A tracked robot's drive electronics need one carrier that can be wired on the bench and lowered into the hull. From its centre (x forward, y left), four M5 pads support it at x -90.5 and 37.5, y ±123. It carries a motor controller that sheds heat through its foot (M4 at x 12.5 and 92.5, y -93 and 43), a converter (M4 at x 44.5 and 108.5, y 92), a receiver (M4 at x -19.5 and 28.5, y 92) and a circuit board on M3 pillars with 6 mm studs (x -108.5 and -48.5, y 21 and 111). Motor leads come up at x -36.5, y 0 through a grommet for a 35 mm hole in a 6 mm panel. The hull is 262 mm wide inside, a lip and the battery's clamp leave 235 mm of length, and the motors lie 5 mm below the pads' top. Five a year.

Heat and threads decide this one. A flat plate of 6 mm aluminium 5052 draws heat away from the controller's foot and spreads it over 231 × 258 mm. The same 6 mm holds more than eight turns of M4 and the whole of each pillar's stud, so no nuts are needed underneath, where the motors leave only 5 mm.

I leave 2 mm to each hull wall and about 2 mm at each end, so the loaded tray can be lowered in level. The corners are rounded by 4 mm.

Laser cutting makes the outline and the grommet's hole. The holes for screws are drilled; eight are tapped M4 for the modules and four M3 for the pillars. The four support holes are 5.5 mm, which gives an M5 screw only 0.25 mm of play each way. Welding alone won't place the pads that well, so they are tacked to the hull while they are screwed to the bare tray. A fan blows filtered outside air through the hull; 5052 withstands its damp without a coating, and bare metal gives the controller's foot direct contact.

CAD program (build123d, mm):

```python
"""Electrics tray. It also spreads the controller's heat."""

from build123d import *

CUT = Mode.SUBTRACT
SIDES = (-1, 1)  # right, left
CLEAR = {3: 3.4, 4: 4.5, 5: 5.5, 6: 6.6, 8: 9, 10: 11}  # clearance holes, ISO 273 medium
PLATE = 4
HULL_Y = 135
HULL_IN = HULL_Y - PLATE
WELD_PAD = (16, 16, 8)  # tapped M5 and welded in, so that no screw passes the hull's skin
TRAY_T = 6
TRAY_X = (135, 366)
TRAY_Y = HULL_IN - 2
PAD_Y = HULL_IN - WELD_PAD[1] / 2
TRAY_SCREWS, CLIP_SCREWS = ([(x, s * PAD_Y) for s in SIDES for x in xs] for xs in ((160, 288), (-150, -10)))
CONTROLLER_AT = (303, -25)
CONTROLLER_HOLES = [(x, y) for x in (-40, 40) for y in (-68, 68)]
CONVERTER_AT = (327, 92)
CONVERTER_EARS = 32
RECEIVER_AT = (255, 92)
RECEIVER_EARS = 24
GROMMET_AT = (214, 0)
GROMMET_D = 35
BOARD_HOLES = [(x, y) for x in (-30, 30) for y in (-45, 45)]
SAFETY_AT = (172, 66)


def plate(length, width, thickness, corner=0, holes=()):
    """A flat plate on z = 0, with holes (x, y, diameter)."""
    with BuildPart() as part:
        with BuildSketch():
            RectangleRounded(length, width, corner) if corner else Rectangle(length, width)
            for x, y, d in holes:
                with Locations((x, y)):
                    Circle(d / 2, mode=CUT)
        extrude(amount=thickness)
    return part.part


TRAY_M4 = ([(CONTROLLER_AT[0] + x, CONTROLLER_AT[1] + y) for x, y in CONTROLLER_HOLES]
           + [(x + s * ears, y) for (x, y), ears in ((CONVERTER_AT, CONVERTER_EARS), (RECEIVER_AT, RECEIVER_EARS)) for s in SIDES])
TRAY_M3 = [(SAFETY_AT[0] + x, SAFETY_AT[1] + y) for x, y in BOARD_HOLES]
TRAY_MID = sum(TRAY_X) / 2

holes = ((TRAY_M4, 4), (TRAY_M3, 3), (TRAY_SCREWS, CLEAR[5]), ([GROMMET_AT], GROMMET_D))

result = plate(TRAY_X[1] - TRAY_X[0], 2 * TRAY_Y, TRAY_T, 4, [(x - TRAY_MID, y, d) for spots, d in holes for x, y in spots])
```
